Three cranks, 15,000 a year, turn at 600 rpm in a robot reducer and make two discs orbit by 1.8 mm in opposite directions. Heights run from the plane between the discs: each disc is 16.2 mm thick, centred 8.2 mm above or below, with 9 mm rollers in a 50 mm bore; 1.5 mm washers start at 16.5 mm either way, tapered bearings of 25 mm bore fill 18 to 33 mm, and a gear hub, held endways by 1.2 mm circlips, sits from 44 to 51 mm above, where the room ends at 55.5 mm. The gear brings in 16.4 N m at rated load and 82 N m in an emergency, each roller set presses with up to 8.8 and 44 kN, and all three cranks must stand in the same phase to their gears.

Rollers run on the eccentrics themselves, so these must be hard and ground: 16MnCr5, turned from bar, case-hardened and ground between centres. The bores and rollers fix the eccentrics at 50 − 2 × 9 = 32 mm.

Even on its low side, an eccentric stands 1.7 mm above the 25 mm journals. Roller cages can go on from either end, and the washers have a shoulder all round. A groove 27 mm across between the eccentrics gives the grinding wheel room.

The gear end is a 19 mm spline with 14 teeth and two circlip grooves. Below it, a 14 mm neck lets the hob run out before the journal. The neck sees 16 × 16,400 / (π × 14³) = 30 MPa in shear, and about 150 MPa in an emergency.

Fourteen equal teeth don't show the phase. A reamed 4 mm hole in the lower end clocks the eccentrics, the hob and the assembly, and a dot on the upper end shows the same direction.

The model, in CadQuery:

```python
"""Crankshaft, gear end up. The plane between the discs is at z = 45.5."""

from math import acos, cos, degrees, radians, sin, tan
import cadquery as cq

THROW = 1.8
LAND_BOTTOM = 29
LAND_TOP = 62
LAND_MIDDLE = (LAND_BOTTOM + LAND_TOP) / 2
TAPER_ID = 25
TAPER_W = 15
ECCENTRIC_D = 32
WASHER_T = 1.5
JOURNAL_D = TAPER_ID + 0.015
JOURNAL_RELIEF = 0.9
RELIEF_DEPTH = 0.3
LOWER_CONE_Z = LAND_BOTTOM - WASHER_T
MOUTH, DRILL_POINT = 0.5, 140  # chamfer on holes; carbide drills
MODULE = 1.25
SPLINE_TEETH = 14
SPLINE_PRESS = 0.01  # on the thickness of each tooth; gears and cranks are sorted to it after hardening
SPLINE = SPLINE_TEETH, -0.1, 25, -SPLINE_PRESS
GEAR_Z = 89.5
HUB_TOP = 7
SPLINE_D, CRANK_TOP, CRANK_BOTTOM = 19, 100, LOWER_CONE_Z - TAPER_W
JOURNAL_TOP, NECK_D, NECK_BOTTOM, NECK_TOP, NECK_FILLET = 77.5, 14, 81, 87, 1  # a hob of 32 runs out over the neck and clears the journal
INDEX_R, INDEX_D, INDEX_DEPTH = 8, 4, 6  # a reamed hole in the lower end, under the timing dot: it clocks the crank in the shop and in assembly
WAIST_D = 27  # a round-bottomed groove between the eccentrics, for the grinding wheel
CENTRE_D, CENTRE_PILOT, CENTRE_DEPTH, DOT_R, DOT_D = 4.5, 2, 5, 6, 1
CLIP_GROOVE_D = 18
CLIP_GROOVE_W = 1.3
CLIP_GROOVES = GEAR_Z - CLIP_GROOVE_W, GEAR_Z + HUB_TOP
CRANK_OUTLINE = [
    (0, CRANK_BOTTOM, 0), (JOURNAL_D, CRANK_BOTTOM, 0.8), (JOURNAL_D, JOURNAL_TOP, 0), (SPLINE_D, JOURNAL_TOP + 3, 0),
    (SPLINE_D, CRANK_TOP, 0.4), (0, CRANK_TOP, 0)]
AXIS = (0, 0, 0), (0, 1, 0)  # the crank's axis, on the XZ plane


def polar(r, angle):
    return r * cos(radians(angle)), r * sin(radians(angle))


def chamfered(outline):
    """The outline's points as (radius, height), with its chamfers cut."""
    corners, points = [cq.Vector(d / 2, z) for d, z, _ in outline], []
    for k, (corner, (*_, size)) in enumerate(zip(corners, outline)):
        neighbours = corners[k - 1], corners[(k + 1) % len(corners)]
        points += [corner + (n - corner).normalized() * size for n in neighbours] if size else [corner]
    return [(p.x, p.y) for p in points]


def turned(outline):
    return cq.Workplane("XZ").polyline(chamfered(outline)).close().revolve(360, *AXIS)


def blind_hole(d, depth):
    """A chamfered, reamed hole down from z = 0, ending in the drill's point."""
    core, floor = round(d - 0.3, 1), depth + 1
    point = core / 2 / tan(radians(DRILL_POINT / 2))
    return turned([(0, 0, 0), (d + 2 * MOUTH, 0, 0), (d, -MOUTH, 0), (d, -depth, 0), (core, -depth, 0), (core, -floor, 0), (0, -floor - point, 0)])


def flat_ring(bore, d, t, z=0):
    return cq.Workplane("XY", origin=(0, 0, z)).circle(d / 2).circle(bore / 2).extrude(t)


def relief(d, z, width):
    """A groove in the seat of diameter d, from z upward."""
    return flat_ring(d - 2 * RELIEF_DEPTH, d + 2 * RELIEF_DEPTH, width, z)


def root_radius(gear):
    teeth, shift, *_ = gear
    return MODULE * (teeth / 2 + shift - 1.25)


def base_radius(gear):
    teeth, _, angle, _ = gear
    return MODULE * teeth / 2 * cos(radians(angle))


def flank(gear, radii):
    """Points on the involute flank, on the -y side of the gap that lies on +x."""
    teeth, shift, angle, thinning = gear[0], gear[1], radians(gear[2]), gear[3]
    half_gap = 90 / teeth - degrees((2 * shift * tan(angle) - thinning / MODULE) / teeth)
    roll = [acos(min(1, base_radius(gear) / r)) for r in radii]
    return [polar(r, -half_gap - degrees(tan(a) - a - tan(angle) + angle)) for r, a in zip(radii, roll)]


def tooth_gap(gear, tip_d, z, length):
    """One gap between two teeth, on +x, from z upward or downward."""
    start, end = base_radius(gear), tip_d / 2 + 0.2
    low = flank(gear, [root_radius(gear), start, (start + end) / 2, end])
    high = [(x, -y) for x, y in low]
    return (
        cq.Workplane("XY", origin=(0, 0, z))
        .moveTo(*low[0])
        .lineTo(*low[1])
        .threePointArc(low[2], low[3])
        .lineTo(*high[3])
        .threePointArc(high[2], high[1])
        .lineTo(*high[0])
        .close()
        .extrude(length)
    )


def upturned(tool):
    return tool.rotate((0, 0, 0), (1, 0, 0), 180)


cone = (CENTRE_D - CENTRE_PILOT) / 2 / tan(radians(30))
centre_hole = turned([(0, 0, 0), (CENTRE_D, 0, 0), (CENTRE_PILOT, -cone, 0), (CENTRE_PILOT, -CENTRE_DEPTH + 0.6, 0), (0, -CENTRE_DEPTH, 0)])
gap = tooth_gap(SPLINE, SPLINE_D, CRANK_TOP, NECK_TOP - NECK_FILLET - CRANK_TOP).val()
index_hole = blind_hole(INDEX_D, INDEX_DEPTH)

crank = turned(CRANK_OUTLINE)
for x, z in (THROW, LAND_TOP), (-THROW, LAND_BOTTOM):  # the eccentrics
    crank = crank.union(cq.Workplane("XY", origin=(x, 0, LAND_MIDDLE)).circle(ECCENTRIC_D / 2).extrude(z - LAND_MIDDLE))
for z in LAND_TOP, LAND_BOTTOM - JOURNAL_RELIEF:
    crank = crank.cut(relief(TAPER_ID, z, JOURNAL_RELIEF))
for z in CLIP_GROOVES:
    crank = crank.cut(flat_ring(CLIP_GROOVE_D, SPLINE_D + 1, CLIP_GROOVE_W, z))

neck = (
    cq.Workplane("XZ")
    .moveTo((NECK_D + SPLINE_D) / 2, (NECK_BOTTOM + NECK_TOP) / 2)
    .rect(SPLINE_D - 2 * NECK_FILLET, NECK_TOP - NECK_BOTTOM - 2 * NECK_FILLET)
    .offset2D(NECK_FILLET)
    .revolve(360, *AXIS)
)
waist = (
    cq.Workplane("XZ")
    .moveTo((WAIST_D + SPLINE_D) / 2, LAND_MIDDLE)
    .slot2D(SPLINE_D, 2 * NECK_FILLET)
    .revolve(360, *AXIS)
)
crank = crank.cut(neck).cut(waist)

for k in range(SPLINE_TEETH):
    crank = crank.cut(cq.Workplane(obj=gap.rotate((0, 0, 0), (0, 0, 1), 360 * k / SPLINE_TEETH)))

crank = crank.cut(centre_hole.translate((0, 0, CRANK_TOP)))
crank = crank.cut(upturned(centre_hole).translate((0, 0, CRANK_BOTTOM)))
dot = turned([(0, 0, 0), (DOT_D, 0, 0), (0, -DOT_D / 2, 0)])
crank = crank.cut(dot.translate((DOT_R, 0, CRANK_TOP)))  # timing dot, toward the upper throw
crank = crank.cut(upturned(index_hole).translate((INDEX_R, 0, CRANK_BOTTOM)))

result = crank
```
